Right half of the gearbox of a walking toy; it also carries both legs. Datum: crankshaft axis at the joint between the halves; x backward, y up, z to the right.

- Crankshaft: 3 mm, passes through.
- Three fixed gear pins, 2 by 20 mm, at (−2, 13.6), (−11.1, 9.4) and (−11.2, −1.1), ending at z = 9. The gears on them reach z = 4.2, −2.4 and 1.6 in turn, a hub on the crankshaft z = 8.3.
- Fixed leg axles, 3 by 70 mm, centred on the joint, at (0, −20) and (11, −25).
- Motor: 20.1 by 15.1 by 25 mm, upright at x = −2 from y = 26.6, with end bosses of 6.15 mm (below) and 9.9 mm. Two solder tags point right at y = 49.4.
- The torso holds it by blades at z = 10.35, with 4.1 mm holes at (0, 21) and (0, 42).
- Moving leg levers start at z = 10.25.
- A push at a foot puts 1.6 N·m on the upper axle.
- 100,000 a year.

This half holds every pin and axle, so all centre distances come from one moulding. Acetal suits it: the steel crankshaft runs straight in a 3.15 mm hole without a bush.

The floor lies from z = 8.5 to 10, which clears the hub inside and the levers outside. Its edges are rounded by 0.75 mm inside and 1.5 mm outside.

The gear pins are pressed into blind 1.96 mm holes down to z = 9, so they can't work out on this side. The leg axles carry the heavy load and get seats of 2.96 mm, 7 mm long, in 6 mm bosses.

A wall below the motor and half holes for its two bosses locate it; ribs support its flat side. A window of 12 by 3.5 mm lets the solder tags out.

Two 3.9 mm pegs outside drop into the torso's blades, so the gearbox needs no screws there. Three bosses with short spigots align the left half and take its screws.

The model, in build123d:

```python
"""Gearbox right.

X points backward. Y is the height above the floor; the crankshaft's axis lies at Y = 126.
Z points to the left from the joint, against the brief's z: the outside of the floor, z = 10, is Z = -10 here.
"""

from math import acos, atan2, copysign, cos, degrees, hypot, radians, sin, tan
from build123d import *

RIB = 1.1
COVE = 0.75
DRAFT = 0.6
PLAY = 0.1  # a side, between mouldings that locate each other
RUN = 0.15
LAND = 2.8  # the part of a deep bore that fits and has no draft
PILOT_D = 1.8
PILOT_L = 16
CLEAR_D = 2.5
BOSS_D, WELL_D, WELL_BOSS_D, SPIGOT_L, SEAT = 5, 4.9, 7.2, 1, 2.4  # SEAT: from the joint to the screw's head
HIP_Y = 106
LINK_OFFSET = (11, -5)
AXLE_D = 3
MODULE = 0.5
PINION_TEETH = 10
SECOND_TEETH = 30
THIRD_TEETH = 32
OUTPUT_TEETH = 35
CRANK_AT = (0, 126)
CROWN_AT, SECOND_BEARING, MOTOR_Y = (-2, 139.6), 205, 152.6
MOTOR_SIZE = (20.1, 15.1, 25)
MOTOR_BOSSES = (6.15, 1.7), (9.9, 2.3)
BOX_IN, BOX_OUT, GEAR_PIN, PIN_FLOOR, PIN_CAP_D = 8.5, 10, (2, 20), -9, 3.8
BOX_EDGE = 1.5
SOCKET_SLOT = 0.3
AXLE_SEAT = 7
GEARBOX = [(9.8, 179.3, 2.3), (-13.8, 179.3, 2.3), (-13.8, 147, 2), (-21.4, 143, 7), (-22, 114.6, 10), (-7.5, 114.6, 2), (-5, 99.5, 3), (14.6, 97.4, 3.4), (14.6, 105, 3), (11, 109, 3), (11, 130, 8), (9.8, 134, 5)]
GEARBOX_SCREWS, GEARBOX_PEGS, GEARBOX_PEG_D = [(4.4, 113.4), (-16.4, 148.8), (-16.4, 171)], (147, 168), 4
CROWN_Z = (-4.2, -2.75, 4.8, 8.3)
SECOND_Z = (2.4, 5.8, 8.3)
THIRD_Z = (-1.6, 2.8, 5.3)
CROWN_FLOAT = 0.05
MOTOR_PLAY = 0.05
LINK_AXLE_AT = (LINK_OFFSET[0], HIP_Y + LINK_OFFSET[1])


def polar(r, angle, at=(0, 0)):
    return at[0] + r * cos(radians(angle)), at[1] + r * sin(radians(angle))


def box(x0, x1, y0, y1, r=0):
    return [(x0, y0, r), (x1, y0, r), (x1, y1, r), (x0, y1, r)]


def outline(points, z=0, grow=0, smooth=False):
    """A closed wire through corners (x, y, radius) at height z, moved outward by grow."""
    spots = [Vector(p[0], p[1], z) for p in points]
    trios = lambda v: zip(v[-1:] + v[:-1], v, v[1:] + v[:1])
    turn = copysign(1, sum(b.cross(c).Z for _, b, c in trios(spots)))
    moved = []
    for a, b, c in trios(spots):
        m, n = ((q - p).normalized().cross(Vector(0, 0, turn)) for p, q in ((a, b), (b, c)))
        moved.append(b + (m + n) * (grow / (1 + m.dot(n))))
    if smooth:
        return Wire([Edge.make_spline(moved, periodic=True)])
    corners = []
    for (a, b, c), p in zip(trios(moved), points):
        u, v = (a - b).normalized(), (c - b).normalized()
        r = max(p[2] + grow * turn * copysign(1, v.cross(u).Z), 0.2) if len(p) > 2 and p[2] else 0
        half = acos(u.dot(v)) / 2
        corners.append((b + u * (r / tan(half)), b + (u + v).normalized() * (r / sin(half) - r), b + v * (r / tan(half))) if r else (b,))
    edges = []
    for this, after in zip(corners, corners[1:] + corners[:1]):
        if len(this) > 1:
            edges.append(Edge.make_three_point_arc(*this))
        edges.append(Edge.make_line(this[-1], after[0]))
    return Wire(edges)


def pad(points, z0, z1, draft=DRAFT, grow=0, smooth=False):
    """A prism that has the given outline at z0 and widens by draft toward z1."""
    if not draft:
        return Solid.extrude(Face(outline(points, z0, grow, smooth)), (0, 0, z1 - z0))
    return Solid.make_loft([outline(points, z0, grow, smooth), outline(points, z1, grow + abs(z1 - z0) * tan(radians(draft)), smooth)], ruled=True)


def peg(at, d, z0, z1, draft=DRAFT):
    """A round of diameter d at z0 that widens by draft toward z1."""
    base = Plane((at[0], at[1], z0), x_dir=(0.6, 0.8, 0), z_dir=(0, 0, z1 - z0))
    if not draft:
        return Solid.make_cylinder(d / 2, abs(z1 - z0), base)
    return Solid.make_cone(d / 2, d / 2 + abs(z1 - z0) * tan(radians(draft)), abs(z1 - z0), base)


def turned(profile, on=Plane.XY):
    """A solid turned about the plane's normal from corners (radius, place, corner radius)."""
    return on * Solid.revolve(Plane.XZ * Face(outline(profile)), 360, Axis.Z)


def along_y(x=0, z=0, side=1):
    return Plane((x, 0, z), x_dir=(0, 0, -side), z_dir=(0, 1, 0))


def rod(on, d, a, b):
    return Solid.make_cylinder(d / 2, b - a, on.offset(a))


def past(level, side):
    """All that lies on the other side of a flat parting."""
    return pad(box(-300, 300, -300, 300), level, level - side * 100, 0)


def nut_boss(at, side, level=0):
    return peg(at, BOSS_D, level - side * 2, level + side * 40) - peg(at, PILOT_D + 0.14, level - side * 3, level + side * PILOT_L, -DRAFT)


def spigot(at, side, level=0):
    """The end of a screw boss, which enters the other half and locates it."""
    r, p = BOSS_D / 2 - 0.05, PILOT_D / 2 + 0.08
    return turned([(p, -0.4), (p, SPIGOT_L - 0.3), (p + 0.3, SPIGOT_L), (r - 0.3, SPIGOT_L), (r, SPIGOT_L - 0.3), (r, -0.4)], Plane((*at, level), z_dir=(0, 0, -side)))


def well_boss(at, side, level=0):
    return peg(at, WELL_BOSS_D, level - side * 2, level + side * 40)


def well(at, side, level=0):
    """Socket for the spigot, screw hole, and the well that the head lies in."""
    r, c, w = BOSS_D / 2 + 0.05, CLEAR_D / 2, WELL_D / 2
    return turned([(0, -3), (r, -3), (r, SPIGOT_L), (c, SPIGOT_L), (c, SEAT), (w, SEAT), (w + 0.4, 40), (0, 40)], Plane((*at, level), z_dir=(0, 0, side)))


def lead_in_bore(at, d, z0, z1, land=20):
    """A bore with a chamfer at both mouths; it fits for land from z0, and opens with draft beyond."""
    r, end = d / 2, abs(z1 - z0)
    relief = [(r, land), (r + 0.05, land + 0.1), (r + 0.05 + (end - land) * tan(radians(DRAFT)), end - 0.3)] if end > land + 1 else [(r, end - 0.3)]
    mouth = relief[-1][0] + 0.3
    return turned([(0, -1), (r + 0.3, -1), (r + 0.3, 0), (r, 0.3), *relief, (mouth, end), (mouth, end + 1), (0, end + 1)], Plane((*at, z0), z_dir=(0, 0, z1 - z0)))


def blind_bore(at, d, floor, mouth):
    side = copysign(1, mouth - floor)
    return lead_in_bore(at, d, floor - side * 0.4, mouth, LAND + 0.4) - past(floor, side)


def wall_rib(points, side, start=-1):
    """A rib from start to the shell's wall."""
    return pad(points, side * start, side * 32)


def gear_centres():
    """The crown wheel's, the second and the third gear's."""
    second = polar(MODULE * (PINION_TEETH + SECOND_TEETH) / 2, SECOND_BEARING, CROWN_AT)
    a, b, d = MODULE * (PINION_TEETH + THIRD_TEETH) / 2, MODULE * (PINION_TEETH + OUTPUT_TEETH) / 2, hypot(second[0] - CRANK_AT[0], second[1] - CRANK_AT[1])
    return CROWN_AT, second, polar(a, bearing(second, CRANK_AT) - degrees(acos((a * a + d * d - b * b) / (2 * a * d))), second)


def bearing(a, b):
    return degrees(atan2(b[1] - a[1], b[0] - a[0]))


def motor_window():
    top = MOTOR_Y + MOTOR_SIZE[2]
    return box(CROWN_AT[0] - 6, CROWN_AT[0] + 6, top - 4, top - 0.5, 0.5)


def round_floor(solid, side, r):
    """Rounds the edges of the face that lies furthest from the parting."""
    return solid.fillet(r, solid.faces().sort_by(Axis.Z)[-1 if side > 0 else 0].edges())


side = -1

x, top, (inner, *ears) = CROWN_AT[0], MOTOR_Y + MOTOR_SIZE[2], GEARBOX_SCREWS
floor, fit = (PIN_FLOOR + GEAR_PIN[1] + PLAY, PLAY) if side > 0 else (PIN_FLOOR, -0.04)
ends = [z + RUN for z in (CROWN_Z[3], SECOND_Z[2], THIRD_Z[2])] if side > 0 else [CROWN_Z[0] - CROWN_FLOAT, SECOND_Z[0] - RUN, THIRD_Z[0] - RUN]
with BuildPart() as half:
    add(round_floor(pad(GEARBOX, 0, side * BOX_OUT, -DRAFT), side, BOX_EDGE))
    add([peg(p, WELL_BOSS_D - 0.8 * (side < 0), 0, SEAT if side > 0 else -7, -DRAFT) for p in ears])
    add([peg((0, y), GEARBOX_PEG_D - 0.1, side * (BOX_OUT + 2.2), side * BOX_OUT, 1) for y in GEARBOX_PEGS])
    rooms = pad(GEARBOX, -side * 0.5, side * BOX_IN, -DRAFT, -1.4) - wall_rib(box(-20, 20, MOTOR_Y - 1.45, MOTOR_Y - 0.15), side)
    inside = [(well_boss if side > 0 else nut_boss)(inner, side)]
    inside += [wall_rib(box(x - 6, x + 6, y, y + RIB), side, MOTOR_SIZE[1] / 2 + 0.05) for y in (MOTOR_Y + 3, top - 7)]
    inside += [peg(p, 6, -side, side * 12) for p in ((0, HIP_Y), LINK_AXLE_AT)]
    add([round_floor(room, side, COVE) - inside for room in rooms.solids()], mode=Mode.SUBTRACT)
    add([peg(p, 4.4, z, side * BOX_IN) for p, z in zip(gear_centres(), ends)])
    if side > 0:
        add([peg(p, PIN_CAP_D, floor + 0.9, BOX_OUT) for p in gear_centres()])
    holes = [rod(along_y(x, 0, side), d + MOTOR_PLAY, y - 2, y + 2) for (d, _), y in zip(MOTOR_BOSSES, (MOTOR_Y - 1, top + 1))]
    holes += [blind_bore(p, GEAR_PIN[0] + fit, floor, z) for p, z in zip(gear_centres(), ends)]
    holes += [lead_in_bore(CRANK_AT, AXLE_D + RUN, side * BOX_OUT, side * BOX_IN)]
    axle, land = (AXLE_D + 2 * PLAY, LAND) if side > 0 else (AXLE_D + fit, AXLE_SEAT)
    holes += [lead_in_bore(p, axle, side * BOX_OUT, 0, land) for p in ((0, HIP_Y), LINK_AXLE_AT)]
    add(holes, mode=Mode.SUBTRACT)
    if side > 0:
        with BuildSketch():
            with Locations(inner, ears[1]):
                SlotCenterToCenter(SOCKET_SLOT, BOSS_D + 0.12, rotation=90)
        extrude(amount=SPIGOT_L, mode=Mode.SUBTRACT)
        add([well(p, side) for p in GEARBOX_SCREWS], mode=Mode.SUBTRACT)
    else:
        add([pad(motor_window(), -BOX_IN + 0.5, -12, 0), *(peg(p, PILOT_D - 0.08, 1, -8) for p in ears)], mode=Mode.SUBTRACT)
        add([spigot(p, side) for p in GEARBOX_SCREWS])

result = half.part
```
